- Carries two shock absorbers that stop a falling carriage at the bottom of its column, and holds the middle of the column's cover.
- Datum: column axis, x outward, y sideways, z = 0 at the face under the absorbers.
- Absorbers: M20 x 1.5 studs, 60 long, at x = -15, y = ±52. Together they push down with up to 8 kN.
- Column: flat seat at x = 15.5. Tapped M4 bars lie behind it at y = ±54, z = -83 and -143; 6 mm pin holes at y = ±44.5, z = -113.
- The column's legs leave 135 between them.
- A belt must run through freely: x ±18, y ±32.3.
- Cover: its back lies at x = -39, with holes for M5 at y = ±20, z = -40.
- Dry hall; 80 needed a year.

The blow decides this piece. The absorbers stand 30.5 mm in front of the seat, so 8 kN also tips the block with 244 Nm. I make it 155 mm long, so that its lower edge lies 12 mm below the last screws. Turning about that edge, each upper M4 sees about 1.6 kN.

The screws don't take the downward force. Two round 6 mm pins do, 4 kN each, which is about 90 MPa on their holes in the block's 6061-T6 and in the column's 6063-T6, which yields at about 200. A diamond pin at y = 44.5 would ease the fitting, but its land in the column would be 1 mm wide and about 7 mm long. That makes about 570 MPa, so the land would dig in. Instead the block's hole at y = 44.5 is 6.1 mm wide, so that both round pins enter. The pin there is tapped 8 mm deep into the column before the block goes on. In a blow the block may shift up to 0.1 mm at this pin before it bears, which the screws' 4.5 mm holes allow.

At 80 a year I mill it from the block. It is 130 mm wide, 2.5 mm clear of each leg. A way 72 mm wide lets the belt pass with 3.7 mm at each side and 5 mm in front. The M20 threads are 63 mm deep, so the studs go fully in and end above the first screws. The screw heads are sunk to x = -7, which suits M4 x 30. The front keeps 16 mm of metal for the cover's two M5 threads.

The part in FreeCAD (millimetres):

```python
"""Stop block."""

import FreeCAD as App
import Part
from FreeCAD import Vector

CLEARANCE = {3: 3.4, 4: 4.5, 5: 5.5, 6: 6.6, 8: 9}  # ISO 273 medium
COUNTERBORE = {4: 7.5, 5: 9.5, 6: 11, 8: 14.5}
LEAD_IN = 0.5
DOWEL_D = 6
DOWEL_L = 16
DOWEL_ROOM = 1.5
REAM_ROOM = 0.5
SECOND_DOWEL_PLAY = 0.1  # lets both round dowels enter; the second is held by the column
RIDGE_X = 15.5
LEG_BOSS_Y = 67.5
RUN_GAP = 2.5  # room between the block and each leg of the column
COVER_BACK_X = -39
COVER_SCREW_Y = 20
RAIL_Z = 1380
RAIL_Y = 54
CARRIAGE_TOP = 20
CARRIAGE_L = 350
CARRIAGE_BOTTOM = CARRIAGE_TOP - CARRIAGE_L
BELT_WAY_X = -23
NECK_Y = LEG_BOSS_Y - RUN_GAP
BUFFER_D = 20
BUFFER_PITCH = 1.5
BUFFER_THREAD = 63
BUFFER_SLEEVE = 60
BUFFER_STROKE = 50
STOP_BUFFERS = [(-15, side * 52) for side in (-1, 1)]
OVERRUN = 10
BUFFER_REACH = OVERRUN + BUFFER_STROKE + BUFFER_SLEEVE
JOINT_LOWEST = 1150  # the lowest height of the carriage's joint above the floor
STOP_Z = JOINT_LOWEST + CARRIAGE_BOTTOM - BUFFER_REACH
STOP_L, STOP_WAY_W, STOP_SCREW_X, STOP_COVER_Z = 155, 72, -7, -40
STOP_HOLES = [STOP_Z - RAIL_Z - drop for drop in (83, 143)]  # in the nut bars, below the buffers
STOP_SCREWS = [(y, RAIL_Z + z - STOP_Z) for y in (-RAIL_Y, RAIL_Y) for z in STOP_HOLES]
STOP_DOWELS = [(y, RAIL_Z + sum(STOP_HOLES) / 2 - STOP_Z) for y in (-44.5, 44.5)]


def hole(point, outward, d, depth):
    """A hole in a face that looks outward."""
    return Part.makeCylinder(d / 2, depth, point, outward * -1)


def tapped(point, outward, size, depth, pitch):
    return [
        hole(point, outward, size, depth),
        hole(point, outward, round(size - pitch, 1), depth + 2 * pitch),
    ]


def counterbored(point, outward, size, seat, through):
    return [
        hole(point, outward, COUNTERBORE[size], seat),
        hole(point, outward, CLEARANCE[size], through),
    ]


def bored(point, outward, d, depth):
    """A seat with its lead-in."""
    return [
        hole(point, outward, d, depth),
        Part.makeCone(d / 2 + LEAD_IN, d / 2, LEAD_IN, point, outward * -1),
    ]


def reamed(point, outward, d, depth):
    return bored(point, outward, d, depth + REAM_ROOM) + [
        hole(point, outward, d - 0.2, depth + DOWEL_ROOM)
    ]


def block(x, y, z):
    return Part.makeBox(x[1] - x[0], y[1] - y[0], z[1] - z[0], Vector(x[0], y[0], z[0]))


def both(size):
    return -size / 2, size / 2


UP = Vector(0, 0, 1)
OUT = Vector(1, 0, 0)
IN = Vector(-1, 0, 0)

# It carries the lower buffers and the middle of the cover; two round dowels lead a blow into the column
stop = block((COVER_BACK_X, RIDGE_X), both(2 * NECK_Y), (-STOP_L, 0))
stop = stop.cut(block((BELT_WAY_X, RIDGE_X), both(STOP_WAY_W), (-STOP_L, 0)))

holes = []
for y, z in STOP_SCREWS:
    holes += counterbored(
        Vector(COVER_BACK_X, y, z), IN, 4, STOP_SCREW_X - COVER_BACK_X, RIDGE_X - COVER_BACK_X
    )
for (y, z), d in zip(STOP_DOWELS, (DOWEL_D, DOWEL_D + SECOND_DOWEL_PLAY)):
    holes += reamed(Vector(RIDGE_X, y, z), OUT, d, DOWEL_L / 2)
for y in both(2 * COVER_SCREW_Y):
    holes.append(hole(Vector(COVER_BACK_X, y, STOP_COVER_Z), IN, 5, BELT_WAY_X - COVER_BACK_X))
for x, y in STOP_BUFFERS:
    holes += tapped(Vector(x, y, 0), UP, BUFFER_D, BUFFER_THREAD, BUFFER_PITCH)

for tool in holes:
    stop = stop.cut(tool)

result = stop.removeSplitter()
Part.show(result)
```
